Sheets of this shape make up the stator stack of a ten-pole servo motor, 120 mm long, for 5,000 motors a year.

- Rotor: 53 mm across, 3,800 rpm, about 1.4 mWb per pole.
- Housing: bore 89.82 ±0.02 mm, which must grip the stack by at least 0.1 mm when cold.
- Twelve coils, one to a tooth, 27 turns of 0.9 mm wire each. A needle 2.2 mm wide lays them from the bore.
- End insulators: pegs of 2.3 mm at radius 41.8, at 90°, 240° and 300°, with teeth centred on 0°, 30° and so on.
- A 4 mm pin in the housing, at 270°, reaches in to radius 43.5 and guides the stack.
- The rotor needs as many sheets of the same steel, 50.4 mm across. Material cost matters.

At 3,800 rpm ten poles make 317 Hz, so the iron has to be thin insulated sheet. M400-50A, 0.5 mm thick, is a common grade; 240 sheets make the stack. A stamping die suits more than a million sheets a year. The 54 mm bore leaves 0.5 mm of air round the rotor, and the rotor's 50.4 mm sheet is stamped out of it from the same strip.

The teeth are 7.5 mm wide and carry 1.4 mWb / (7.5 × 120 mm²) = 1.56 T. The ring behind the slots is 4.8 mm deep at its thinnest and carries half the flux, at 1.2 T.

The slot mouth is 2.8 mm, which gives the needle 0.3 mm to the iron on each side, and about 0.14 mm to the slot liner's lips. The peg holes and the pin's notch lie behind teeth, where the flux parts to both sides, and not behind slots, where the ring has no iron to spare. The outside is 90 +0.06/−0.04 mm for the shrink fit.

CAD program (build123d, mm):

```python
"""Stator lamination."""

from math import cos, radians, sin, tan
from build123d import *

SLOTS = 12
SHEET = 0.5
STATOR_D, STATOR_BORE = 90, 54
PIN_NOTCH_W, PIN_NOTCH_DEPTH = 4.3, 1.8
TOOTH_W, SLOT_MOUTH = 7.5, 2.8
SLOT_LIP, SLOT_TOP, SLOT_BOTTOM, SLOT_R = 28, 29, 39.8, 0.75  # along the slot's middle, from the axis
HALF_PITCH = 180 / SLOTS
PEG_HOLE = 2.5
PEG_R = 41.8
PEG_ANGLES = (90, 240, 300)


def polar(radius, angle):
    return radius * cos(radians(angle)), radius * sin(radians(angle))


def slope(length, angle):
    return abs(length) * tan(radians(angle))


PEGS = [polar(PEG_R, angle) for angle in PEG_ANGLES]


def outline(corners, plane=Plane.XY):
    """A polygon; a third number at a corner is its radius."""
    with BuildSketch(plane) as sketch:
        Polygon(*[corner[:2] for corner in corners], align=None)
        for x, y, *radius in corners:
            if radius:
                fillet(sketch.vertices().sort_by_distance((x, y, 0))[0], radius[0])
    return sketch.sketch


def slot_side(along, inset=0.0):
    """Half the slot's width at that distance from the axis."""
    return slope(along, HALF_PITCH) - (TOOTH_W / 2 + inset) / cos(radians(HALF_PITCH))


def slot_corners():
    """One slot, about the X axis, open to the bore."""
    half = [(STATOR_BORE / 2 - 1, SLOT_MOUTH / 2), (SLOT_LIP, SLOT_MOUTH / 2), (SLOT_TOP, slot_side(SLOT_TOP)), (SLOT_BOTTOM, slot_side(SLOT_BOTTOM), SLOT_R)]
    return [(x, -y, *r) for x, y, *r in half] + half[::-1]


def notch_corners():
    """The stator pin's notch, behind the lowest tooth."""
    side, mouth, floor = PIN_NOTCH_W / 2, -STATOR_D / 2 - 0.3, PIN_NOTCH_DEPTH - STATOR_D / 2
    return [(-side, mouth), (side, mouth), (side, floor, 0.3), (-side, floor, 0.3)]


slot, notch = outline(slot_corners()), outline(notch_corners())
with BuildPart() as lamination:
    with BuildSketch():
        Circle(STATOR_D / 2)
        Circle(STATOR_BORE / 2, mode=Mode.SUBTRACT)
        with PolarLocations(0, SLOTS, HALF_PITCH):
            add(slot, mode=Mode.SUBTRACT)
        with Locations(*PEGS):
            Circle(PEG_HOLE / 2, mode=Mode.SUBTRACT)
        add(notch, mode=Mode.SUBTRACT)
    extrude(amount=SHEET)

result = lamination.part
```
